A small indoor robot needs a cover that students lift off without tools. It also carries a pedestal for a camera marker. Datum: floor midway between the wheels; x across, y rearward, z up, in mm.

- Opening: x ±35.5, y −55 to 69. Its corners are cut at 33° to the sides, from y −36.1 forward and y 62.1 rearward. Rim top z 51.
- Seats at z 48, with Ø5 × 2 magnets flush in them at (±31, −27) and (±31, 60).
- Leads inside rise to z 54.3 on the centreline.
- Pedestal: centred at (0, 29), neck 48 square outside and 44 inside. A 5 × 5 key fills the inner corner at −x, −y. Four M2 threads point down on a 30 square, in Ø6.5 bosses that end level with the neck. It must be centred and fit one way only.
- Badge: a recess 16 × 14.6 and 0.6 deep in the front slope, centred at x −4.6 and halfway up the slope.
- Top no higher than z 70.
- Wi-Fi must pass through.
- 20 a year.

A radio-transparent cover in this number suits filament printing. PLA is enough, since the lid carries only a light pedestal and touches nothing hot. It prints on its lower edge, so the fit and the sloping facets come out clean; supports hold the roof from inside.

The skirt follows the opening with 0.3 mm of play a side and a 0.4 mm lead-in. It is 1.6 mm thick. Above the rim, facets slope to a flat roof at z 61.5. The roof is 2 mm thick, which leaves 5.2 mm between its flat underside and the highest lead.

Four 8 mm square bosses run down to the seats and hold matching magnets, so the lid comes off with a pull. On the roof, a hollow 43.4 mm square spigot, 1.5 mm high, centres the pedestal's neck and clears its bosses. It is open at one corner for the key; turned any other way, the key stands on the spigot. Four 2.4 mm holes pass the screws.

The model, in CadQuery:

```python
"""Lid."""

import math
import cadquery as cq


def tan(degrees):
    return math.tan(math.radians(degrees))


class Plan:
    def __init__(self, half, front, corner, rear_corner, rear):
        self.half, self.front, self.corner, self.rear_corner, self.rear = half, front, corner, rear_corner, rear


SIDES = (-1, 1)
LEAD_IN, PLAY = 0.4, 0.3  # chamfer on the skirt's lower edge and the spigot's top; room across a printed pocket
RIM = Plan(38.5, -58, -37, 63, 72)
FACET = 33  # of the corner facets to the sides
WALL, RIM_WALL = 2, 3
LID_PLAY, LID_WALL, SKIRT_Z, EAVES_Z, ROOF_Z = 0.3, 1.6, 48, 53, 61.5
ROOF = Plan(30, -41, -18, 54, 60)
BADGE_X, BADGE_W, BADGE_H, BADGE_DEPTH = -4.6, 16, 14.6, 0.6
MARKER_Y = 29
NECK_W = 48
SPIGOT_H, PEDESTAL_SCREWS, KEY_W = 1.5, 30, 5
MAGNET_D, MAGNET_H, MAGNET_BOSS_D, MAGNET_X, MAGNET_YS = 5, 2, 8, 31, (-27, 60)
M2_CLEAR = 2.4


def inset(plan, by, front=None):
    """The outline moved inward, its front by an amount of its own if one is given."""
    front = by if front is None else front
    return Plan(plan.half - by, plan.front + front, plan.corner + by * tan(FACET / 2), plan.rear_corner - by * tan(FACET / 2), plan.rear - by)


def outline(z, plan):
    front_half = plan.half - (plan.corner - plan.front) * tan(FACET)
    rear_half = plan.half - (plan.rear - plan.rear_corner) * tan(FACET)
    right = [(front_half, plan.front), (plan.half, plan.corner), (plan.half, plan.rear_corner), (rear_half, plan.rear)]
    points = right + [(-x, y) for x, y in reversed(right)]
    return cq.Wire.makePolygon([cq.Vector(x, y, z) for x, y in points], close=True)


def loft(*outlines):
    return cq.Workplane(obj=cq.Solid.makeLoft(list(outlines), True))


EAVES = inset(RIM, RIM_WALL + LID_PLAY)
BROW = cq.Plane(
    origin=(0, (EAVES.front + ROOF.front) / 2, (EAVES_Z + ROOF_Z) / 2),
    xDir=(1, 0, 0),
    normal=(0, EAVES_Z - ROOF_Z, ROOF.front - EAVES.front),
)
KEY_AT = ((KEY_W - NECK_W) / 2 + WALL,) * 2  # in the front right corner of the pedestal's neck
PEDESTAL_HOLES = [(i * PEDESTAL_SCREWS / 2, k * PEDESTAL_SCREWS / 2) for k in SIDES for i in SIDES]
MAGNETS = [(side * MAGNET_X, y) for y in MAGNET_YS for side in SIDES]

skin = loft(outline(SKIRT_Z, inset(EAVES, LEAD_IN)), outline(SKIRT_Z + LEAD_IN, EAVES), outline(EAVES_Z, EAVES), outline(ROOF_Z, ROOF))
cavity = loft(
    outline(SKIRT_Z, inset(EAVES, LID_WALL)),
    outline(EAVES_Z - 1.2, inset(EAVES, LID_WALL)),
    outline(ROOF_Z - WALL, inset(ROOF, 0.8, 0.6)),
)

# magnet bosses
bosses = (
    cq.Workplane(origin=(0, 0, SKIRT_Z))
    .pushPoints(MAGNETS)
    .box(MAGNET_BOSS_D, MAGNET_BOSS_D, ROOF_Z - SKIRT_Z, centered=(True, True, False))
)
lid = skin.cut(cavity).union(bosses).intersect(skin)

underside = cq.Workplane(cq.Plane(origin=(0, 0, SKIRT_Z), xDir=(1, 0, 0), normal=(0, 0, -1)))
lid = (
    lid.copyWorkplane(underside)
    .pushPoints([(x, -y) for x, y in MAGNETS])
    .cskHole(MAGNET_D + PLAY, MAGNET_D + PLAY + 0.6, 90, MAGNET_H)
)

# badge recess
badge = cq.Workplane(BROW).center(BADGE_X, 0).rect(BADGE_W, BADGE_H).extrude(-BADGE_DEPTH)
lid = lid.cut(badge)

# square spigot that centres the pedestal, open at the one corner where its key goes
roof = cq.Workplane(origin=(0, MARKER_Y, ROOF_Z))
spigot = NECK_W - 2 * WALL - 2 * LID_PLAY
key = roof.center(*KEY_AT).rect(KEY_W + 2 * LID_PLAY, KEY_W + 2 * LID_PLAY).extrude(SPIGOT_H)
ring = (
    roof.rect(spigot, spigot)
    .rect(spigot - 2 * LID_WALL, spigot - 2 * LID_WALL)
    .extrude(SPIGOT_H)
    .cut(key)
)
lid = lid.union(ring).faces(">Z").edges().chamfer(LEAD_IN)

lid = lid.copyWorkplane(roof).pushPoints(PEDESTAL_HOLES).hole(M2_CLEAR, WALL + 1)

result = lid
```
